A tungsten needle in a static bar's plug-in cartridge needs a carrier that also brings it high voltage. Heights are from the needle's blunt end.
- The needle is 1 mm across and 18 mm long, points down, and must be held permanently.
- The cartridge's plastic is moulded round the carrier up to height 3.6 and must hold it against pulling.
- A 3 × 1.5 mm O-ring sits round it from height 3.6 to 6, in a 5.4 mm bore, against air at 0.5 MPa.
- Above the ring it passes a 4.2 mm hole.
- A spring leaf presses on its tip at height 8.3 with up to 2.5 N.
- When the cartridge is pulled out, the ring must come with it.
- Surroundings: clean dry air and ozone. 40,000 a year.

At 40,000 a year, a small round part that is finished in one chucking suits the lathe. Stainless steel 304 stands the ozone.

The lower end is a barrel, 1.8 mm across, with a 1.05 mm hole 4 mm deep. Its 0.375 mm wall is thin enough to crimp on the needle. Tungsten is too hard and brittle to be shaped for this itself. A 1 mm hole would be no wider than the needle and leave it no play; the further 0.05 mm lets the needle slip in before the crimp.

The body is 3 mm across, which suits the ring and leaves it 1.2 mm in the bore, a squeeze of 20%. A waist 2.2 mm across and 1 mm long lies inside the moulding. Plastic fills it and locks the shank lengthways.

Above the ring the shank grows to a 3.8 mm head. This passes the 4.2 mm hole, yet it is wider than the ring's bore and so draws the ring out. The head tapers to a 1.2 mm flat, which lifts the leaf from below as the cartridge enters.

CAD program (OpenSCAD, mm):

```openscad
// Shank. Crimp barrel, waist for the moulding, and a contact head that brings the ring out with the cartridge.
// Z = 0 is the barrel's upper end, 1 mm below the needle's blunt end.

$fn = 96;

SHANK_Z = 20;
SEAL_Z = 27;
SHANK_D = 3;
SHANK_L = 9.3;
SHANK_HEAD = 3.8;
WAIST_D = 2.2;
WAIST = [2.5, 3.5];  // keys the shank in the moulding
BARREL_D = 1.8;      // crimped on the needle
BARREL_L = 3;
BARREL_DEEP = 4;
NEEDLE_D = 1;
HOLE_D = NEEDLE_D + 0.05;  // the needle slips in before the crimp

// A solid of revolution from [radius, z] points.
module turned(profile) {
    rotate_extrude() polygon(profile);
}

SHANK_PROFILE = [
    [BARREL_D / 2, -BARREL_L],
    [BARREL_D / 2, 0],
    [SHANK_D / 2 - 0.2, 0],
    [SHANK_D / 2, 0.5],
    [SHANK_D / 2, WAIST[0]],
    [WAIST_D / 2, WAIST[0]],
    [WAIST_D / 2, WAIST[1]],
    [SHANK_D / 2, WAIST[1]],
    [SHANK_D / 2, SEAL_Z - SHANK_Z],
    [SHANK_HEAD / 2, SEAL_Z - SHANK_Z],
    [SHANK_HEAD / 2, SHANK_L - 1.3],
    [0.6, SHANK_L]
];

floor = BARREL_DEEP - BARREL_L;

turned(concat(
    [[0, floor], [HOLE_D / 2, floor], [HOLE_D / 2, -BARREL_L]],
    SHANK_PROFILE,
    [[0, SHANK_L]]
));
```
